A mobile robot's drive wheel and rear caster share a rocker, and this shaft is the rocker's hinge. Two are needed per robot, 2,000 a year.

Measure along the axis from the outer face of the inboard seat. That seat runs from 0 to 24 mm and the outboard one from 76.2 to 100.2 mm; both are bored 25 mm. Between them sits the rocker's 50 mm boss, with a 1 mm washer at each end and 0.2 mm of play in all. The boss has a 15 mm long PTFE-lined plain bush of 25 mm bore at each end.

The worst radial load is 6.5 kN, with all the weight thrown onto the rockers and the rack off centre. The drive wheel bears 224 mm ahead of the shaft and 37.5 mm outboard of the boss's middle. The caster swivels 136 mm behind the shaft and 64.5 mm inboard of that middle, and its wheels trail by 30 mm. The rocker swings 3 degrees each way, constantly, in a dusty warehouse without regreasing. A motor leaves only 5 mm free beyond the inboard seat; outboard there is 40 mm. Fitters first take out the rocker and remove its motor; the shaft must then come out with hand tools.

Small, constant swings wear a soft shaft in one place, so I choose 16MnCr5, turned, case-hardened and ground where the bushes run.

Strength is ample, though the two ends share the load unevenly. With the caster turned inboard, its wheels bear 94.5 mm from the boss's middle. They take 6.5 × 224 / 360 = 4.04 kN and the drive wheel 2.46 kN, which tilts the rocker with 4.04 × 94.5 - 2.46 × 37.5 = 290 N m. Over the 76.2 mm between seat centres, that adds 3.81 kN to the inboard seat's half of 3.25 kN. Its 7.06 kN at 20.6 mm from seat centre to bush centre is 145 N m, or 95 MPa in a 25 mm shaft. Over the 35 mm between bush centres, the tilt adds 8.29 kN, so the inboard bush sees (3,250 + 8,290) / (25 × 15) = 31 MPa. A PTFE-lined bush takes 140 MPa at slow swings.

The shaft is ground to 24.96 mm, a push fit in the seats, so it comes out without a press. A 34 mm head, 3 mm thick, goes inboard, where only 5 mm is free. A circlip holds the other end, where there is room for pliers. Its groove is 23.9 mm across and 1.3 mm wide, and starts 100.4 mm from the head. That leaves 0.2 mm of play over the seats' 100.2 mm. A 1 mm chamfer on the tip helps it through two seats and two bushes.

The part in CadQuery (millimetres):

```python
"""Pivot shaft."""

import cadquery as cq

FIT = 0.2
BOSS_L = 50
SEAT_L = 24
SHIM = 1
PIN_D = 20
PIN_PLAY = 0.04
CENTRE_D = 25


def turned(profile):
    """Revolves a profile of (diameter, z) about z."""
    points = [(d / 2, z) for d, z in profile]
    return cq.Workplane("XZ").polyline(points).close().revolve(360, (0, 0, 0), (0, 1, 0))


PIN_HEAD, PIN_TIP = 3, 3
GROOVE_D, GROOVE_W = {PIN_D: 19, CENTRE_D: 23.9}, 1.3  # for DIN 471 circlips
PIVOT_GRIP = BOSS_L + 2 * (SHIM + SEAT_L + FIT)
size = CENTRE_D
grip = PIVOT_GRIP

d, head, tip = size - PIN_PLAY, size + 3 * PIN_HEAD, grip + GROOVE_W + PIN_TIP
result = turned([(0, -PIN_HEAD), (head, -PIN_HEAD), (head, 0), (d, 0), (d, grip), (GROOVE_D[size], grip),
                 (GROOVE_D[size], tip - PIN_TIP), (d, tip - PIN_TIP), (d, tip - 1), (d - 2, tip), (0, tip)])
```
